The crawler's camera hangs far out in front, so its rear wheels are light. We want a tail on the rear wall that adds weight there, carries an end cap and shields the hull in reverse.

Datum: the wheel-axle height on the rear wall's middle; y up, z rearward.

- Wall: 70 mm wide, underside at y -32.5, M4 threads at (±21, ±19), two 4 mm dowels standing 5 mm out at (0, ±15.5), and a relief valve in the centre, 9.5 mm across, that needs free air behind it.
- Rear tyres: outside the wall's width, reaching back to z 1.
- Floor: y -35.
- Towing plate overhead: underside at y 37.
- End cap: 91 mm round, cut at y 36.5 and -34, with a 17.8 mm pilot and four M3 screws on a 77 mm circle at 30, 150, 210 and 330 degrees.

Wet sewer service, 60 a year.

Weight is wanted here, so the part stays solid: about 96 cm³ of 6061, or 0.26 kg, milled from plate in two set-ups and anodised against the sewer.

It has two steps. A neck 7 mm long and no wider than the wall passes between the tyres. Behind it the 91 mm ring, 13 mm thick, spreads out 6 mm clear of them. The top is flat at 36.5 mm, half a millimetre under the towing plate, and the ring's underside at 34 mm, one above the floor. The neck is cut higher, at 31 mm.

Two dowel holes place the ring, and four M4 screws sunk 7.5 mm from behind hold it, so the cap covers their heads. An 18 mm bore runs through for the valve's air and takes the cap's pilot. The cap's M3 threads are blind, 6.2 mm deep. The ring's front edge has a 1 mm chamfer.

The model, in CadQuery:

```python
"""Tail ring."""

import math
import cadquery as cq


def bolt_circle(d, angles):
    return [(d / 2 * math.cos(math.radians(a)), d / 2 * math.sin(math.radians(a))) for a in angles]


PITCH = {2: 0.4, 2.5: 0.45, 3: 0.5, 4: 0.7, 5: 0.8}
CLEAR = {2: 2.4, 2.5: 2.9, 3: 3.4, 4: 4.5}
COUNTERBORE = {2.5: 5, 3: 6.5, 4: 8}
LEAD_IN = 0.5
SLIP = 0.1
BODY_W = 70
END_SCREWS = [(y, z) for y in (-21, 21) for z in (-19, 19)]  # the rear wall's M4 threads, as x and y from the datum
END_DOWELS = [(0, -15.5), (0, 15.5)]
DOWEL_D, DOWEL_IN, DOWEL_L = 4, 5, 10  # ISO 2338
SMALL_THREAD = 6.2
NECK_D, NECK_L, RING_D, RING_L, TAIL_FLAT = 78, 7, 91, 13, 36.5
KEEL = 31  # flat under the neck, from the axis, so that the tyres reach a floor
TAIL_KEEL = 34  # in a pipe, ring and cap run closer to the wall than the body's square rear corners, and shield them
RING_CHAMFER = 1
RING_BORE, RING_SINK = 18, 7.5
CAP_SCREWS = bolt_circle(77, (30, 150, 210, 330))


def core_depth(size, thread):
    """How deep the tap drill goes under a thread of that depth."""
    return round(thread + 1.5 * PITCH[size] + 0.05, 1)


def flatted(d, top, bottom, length, width=None):
    """A disc with flats above and below, and at the sides if a width is given."""
    flats = (
        cq.Workplane("XY")
        .center(0, (top - bottom) / 2)
        .rect(width or 2 * d, top + bottom)
        .extrude(length)
    )
    return cq.Workplane("XY").circle(d / 2).extrude(length).intersect(flats)


above_flat = cq.Workplane("XY").box(2 * RING_D, RING_D, RING_L, centered=(True, False, False))

ring = (
    flatted(RING_D, RING_D, TAIL_KEEL, RING_L)
    .faces("<Z")
    .chamfer(RING_CHAMFER)
    .cut(above_flat.translate((0, TAIL_FLAT, 0)))
    .translate((0, 0, NECK_L))
)

dowel_holes = (
    cq.Workplane("XY")
    .pushPoints(END_DOWELS)
    .circle((DOWEL_D + SLIP) / 2)
    .extrude(DOWEL_L - DOWEL_IN + 1)
)

tail = (
    ring.union(flatted(NECK_D, TAIL_FLAT, KEEL, NECK_L, BODY_W))
    .faces(">Z")
    .workplane(origin=(0, 0, 0))
    .pushPoints([(0, 0)])
    .cskHole(RING_BORE, RING_BORE + 2 * LEAD_IN, 90)
    .pushPoints(END_SCREWS)
    .cboreHole(CLEAR[4], COUNTERBORE[4], RING_SINK)
    .pushPoints(CAP_SCREWS)
    .cboreHole(3 - PITCH[3], 3, SMALL_THREAD, core_depth(3, SMALL_THREAD))
    .cut(dowel_holes)
)

result = tail
```
